When a loaded welding boom leans along its track, one end of its trolley wants to lift. This bracket holds a roller under the rail head. Distances are outboard from its fixing screw's axis; heights are from the floor.
- It hangs from a flat axle face at 80.8 mm, under a 0.76 mm shim, on an M8 screw from above. A 5 mm dowel at 11 mm stops it turning.
- Rail head: lower inner edge at 31 mm, height 49.7 mm; the underside falls 13° going outboard.
- Roller: 13 mm diameter, axis parallel to that underside, 0.3 mm clear. Its stud is 13 mm long: 5.5 mm of plain 5 mm shank, then 7.5 mm of M5 thread.
- Wheel flange: from 21 mm outboard, down to 52.5 mm.
- Track ties: up to 30.5 mm.
- A 15 mm buffer strikes it at 21 mm, height 43 mm, with 1.7 kN along the track.
- Roller pull: 430 N.
- 400 a year.

The bracket has to pass down beside the wheel flange, then turn out beneath it, in the gap between flange and ties. That gives an L-shaped outline, which a laser cuts from 15.88 mm S235 plate in one pass. The toe fills 35.5 to 51 mm in height: 1.5 mm under the flange and 5 mm over the ties. Its end face is cut 13° off vertical, so the M5 hole, drilled square to it, sets the roller parallel to the rail head. The buffer decides the thickness. 1.7 kN acting 37 mm below the top gives 63 Nm, and 27 × 15.88²/6 = 1,135 mm³ makes that about 55 MPa. The toe's flat side also covers the whole buffer. The roller's pull stresses the waist by less than 25 MPa. M8 thread, dowel hole and M5 thread are made in a jig. The M5 hole is reamed to 5 mm for its first 6 mm, since the stud's plain shank can't enter a thread; 7 mm of thread still holds the stud.

The part in CadQuery (millimetres):

```python
"""Hanger. It hangs under the axle, reaches round the wheel's flange to the rail and meets the track's buffers; Z = 0 is the floor."""

from math import radians, tan
import cadquery as cq

SEAT_GRIP = 0.02  # the dowel's hole is drawn this much under size, for a press fit
RAIL_X = 250
RAIL_H = 63.5
RAIL_HEAD = 32.1
RAIL_CHIN = 49.7
RAIL_SLOPE = 13
CHIN_X = RAIL_X - RAIL_HEAD / 2
WHEEL_D = 60
AXLE_AF = 25.4
AXLE_Z = RAIL_H + WHEEL_D / 2
HANGER_SCREW_X = 203
HANGER_T, HANGER_IN, HANGER_OUT, HANGER_DOWEL_X = 15.88, -9, 18, 11  # from its screw
HANGER_TOE, HANGER_BOTTOM, HANGER_HOLE_DEPTH = 51, 35.5, 18  # the toe passes between wheel flange and ties
HANGER_SHIM_T, HANGER_DOWEL, DOWEL_HOLE_DEPTH = 0.76, (5, 16), 10  # the shim is picked to suit the batch of rail
HANGER_TOP = AXLE_Z - AXLE_AF / 2 - HANGER_SHIM_T
HOLD_DOWN_D = 13
HOLD_DOWN_GAP, HOLD_DOWN_INSET, HOLD_DOWN_HOLE_DEPTH = 0.3, 1, 17  # under the rail head, and in from its edge

HANGER_CHIN = CHIN_X - HANGER_SCREW_X
HOLD_DOWN_SEAT = cq.Plane(
    cq.Location((HANGER_CHIN, 0, RAIL_CHIN))
    * cq.Location((0, 0, 0), (0, 1, 0), RAIL_SLOPE)
    * cq.Location((HOLD_DOWN_INSET, 0, -HOLD_DOWN_GAP - HOLD_DOWN_D / 2), (0, 1, 0), 90)
)
HANGER_TAP = cq.Workplane("XY", origin=(0, 0, HANGER_TOP))
HANGER_DOWEL_HOLE = cq.Workplane("XY", origin=(HANGER_DOWEL_X, 0, HANGER_TOP))


def hanger_outline():
    """The corners (x, z) of the hanger, seen from the side."""
    seat, slope = HOLD_DOWN_SEAT.origin, tan(radians(RAIL_SLOPE))
    face = [(seat.x + (z - seat.z) * slope, z) for z in (HANGER_BOTTOM, RAIL_CHIN - 1.7)]
    return [
        (HANGER_IN, HANGER_TOP),
        (HANGER_IN, HANGER_TOP - HANGER_HOLE_DEPTH - 2),
        (HANGER_DOWEL_X, HANGER_BOTTOM),
        *face,
        (HANGER_CHIN - 6, HANGER_TOE),
        (HANGER_OUT, HANGER_TOE),
        (HANGER_OUT, HANGER_TOP),
    ]


hanger = (
    cq.Workplane("XZ")
    .polyline(hanger_outline())
    .close()
    .extrude(HANGER_T / 2, both=True)
    .edges(cq.selectors.NearestToPointSelector((HANGER_IN, 0, HANGER_TOP - HANGER_HOLE_DEPTH - 2)))
    .fillet(10)
    .edges(cq.selectors.NearestToPointSelector((HANGER_DOWEL_X, 0, HANGER_BOTTOM)))
    .fillet(5)
    .edges(cq.selectors.NearestToPointSelector((HANGER_OUT, 0, HANGER_TOE)))
    .fillet(3)
)
hanger = (
    hanger.copyWorkplane(HANGER_TAP)
    .hole(8, HANGER_HOLE_DEPTH)
    .copyWorkplane(HANGER_DOWEL_HOLE)
    .hole(HANGER_DOWEL[0] - SEAT_GRIP, DOWEL_HOLE_DEPTH)
    .copyWorkplane(cq.Workplane(HOLD_DOWN_SEAT))
    .hole(5, HOLD_DOWN_HOLE_DEPTH)
)

result = hanger
```
